- Gives thread to the five M5 screws that hold a guide rail on an aluminium beam.
- It lies in a slot under the rail: 12.6 wide, 6 high and 300 long, open at both ends. The slot's mouth is 6 wide between lips 2 mm thick.
- Screws stand at -120, -60, 0, 60 and 120 mm from the middle. Their tips reach 7 mm below the rail's underside, so 5 mm below the lips.
- A tilting load of 29 N m on the 20 mm wide rail can pull one screw with 2.9 kN.
- Must slide in from the end before the rail is fitted. Dry indoor air, some dust, -20 to 50 °C.
- 1,000 a year.

The slot's 6 mm mouth gives an M5 screw nothing to bite on, so the thread goes in steel behind the lips. One strip keeps all five threads at the rail's pitch; five loose nuts would each have to be found under their holes.

It is bright S235 flat bar, 12 x 5, sawn to 298 mm so that it stays inside the beam. The width leaves 0.6 mm of play in the slot for lining up with the rail. The 5 mm thickness uses all the thread that the screws can reach, one screw diameter. Counting half of the thread's cylinder as metal, 2,900 / (π x 4.5 x 5 / 2) is about 80 MPa.

The holes are tapped right through in a jig. Zinc plating protects the strip, which can't be reached once the rail is on.

The part in build123d (millimetres):

```python
"""Nut strip."""

from build123d import *

STROKE = 200
BODY_L = STROKE + 100
STRIP_W = 12
STRIP_T = 5
RAIL_L = BODY_L - 2
RAIL_PITCH = 60
RAIL_HOLES = [k * RAIL_PITCH for k in range(-2, 3)]
BELOW = (Align.CENTER, Align.CENTER, Align.MAX)


def pit(d, depth):
    Cylinder(d / 2, depth, align=BELOW, mode=Mode.SUBTRACT)


with BuildPart() as strip:
    Box(RAIL_L, STRIP_W, STRIP_T, align=BELOW)
    with Locations([(x, 0) for x in RAIL_HOLES]):
        pit(5, STRIP_T)

result = strip.part
```
